In a small classroom robot car, each gearmotor is clamped between two upright plates that hold it between a lower and an upper deck, both of 2.5 mm clear acrylic; we need that plate, 80,000 a year, and pupils should be able to see past it. Measured from the midpoint between its two M3 bolts, which sit 8.75 mm above and below, the lower deck's top is 13.5 mm down and the upper deck's underside 16.5 mm up, with openings of 12.25 x 2.75 mm in the lower deck and 8.25 mm by at least 2.75 mm in the upper, long side along the car. The deck screws pull the decks together over it, a hand may press 60 N down through the upper deck, and the wheel, whose axle is 20.6 mm along the car from the bolts, can push up with 37 N.

Clamping between the decks means the plate can locate itself and needs no screws into them. I cut it from 2.5 mm clear acrylic by laser, like the decks.

An 18 mm wide head stands on the lower deck, and shoulders exactly 30 mm above it carry the upper. Tenons 12 and 8 mm wide enter the openings. They are 2.4 mm long, so they end 0.1 mm short of the decks' far faces, and their 0.6 mm chamfers help them in.

Reliefs of 0.4 mm radius clear the inner corners so that the faces seat. That leaves 1.6 mm of shoulder each side: 60 / (2 × 1.6 × 2.5) = 7.5 MPa.

The wheel's moment, 37 × 20.6 = 762 N mm, becomes 24 N across tenons 32.4 mm apart. At the upper bolt hole that bends the plate with 24 × 9 = 216 N mm, about 4 MPa on the 12 mm width less the 3.2 mm hole.

The model, in build123d:

```python
"""Motor tab. Its head stands on the lower deck and its shoulders carry the upper, so the deck screws clamp it between them.
A tenon in each deck takes the wheel's torque. The origin is between its holes."""

from build123d import *

SHEET = 2.5
M3_HOLE = 3.2
POST_L = 30
LOWER_Z = 17
UPPER_Z = LOWER_Z + SHEET + POST_L
AXLE_Z = 33
TAB_W = 12
TAB_HEAD_W = 18
TAB_HEAD_H = 3.5
TENON_W = 8
TENON_L = 2.4
TENON_LEAD = 0.6
TAB_RELIEF = 0.4
BOLT_Y = 8.75

foot, shoulder = LOWER_Z + SHEET - AXLE_Z, UPPER_Z - AXLE_Z
with BuildPart() as tab:
    with BuildSketch() as outline:
        with Locations((0, foot - TENON_L)):
            Rectangle(TAB_W, POST_L + TENON_L, align=(Align.CENTER, Align.MIN))
            Rectangle(TENON_W, POST_L + 2 * TENON_L, align=(Align.CENTER, Align.MIN))
        ends = outline.vertices().group_by(Axis.Y)
        chamfer(ends[0] + ends[-1], TENON_LEAD)
        with Locations((0, foot)):
            Rectangle(TAB_HEAD_W, TAB_HEAD_H, align=(Align.CENTER, Align.MIN))
        fillet(outline.vertices().filter_by_position(Axis.Y, foot + 1, 0), 1)
        with Locations([(s * width / 2, y) for width, y in ((TAB_W, foot), (TENON_W, shoulder)) for s in (1, -1)]):
            Circle(TAB_RELIEF, mode=Mode.SUBTRACT)
        with GridLocations(0, 2 * BOLT_Y, 1, 2):
            Circle(M3_HOLE / 2, mode=Mode.SUBTRACT)
    extrude(amount=SHEET)

result = tab.part
```
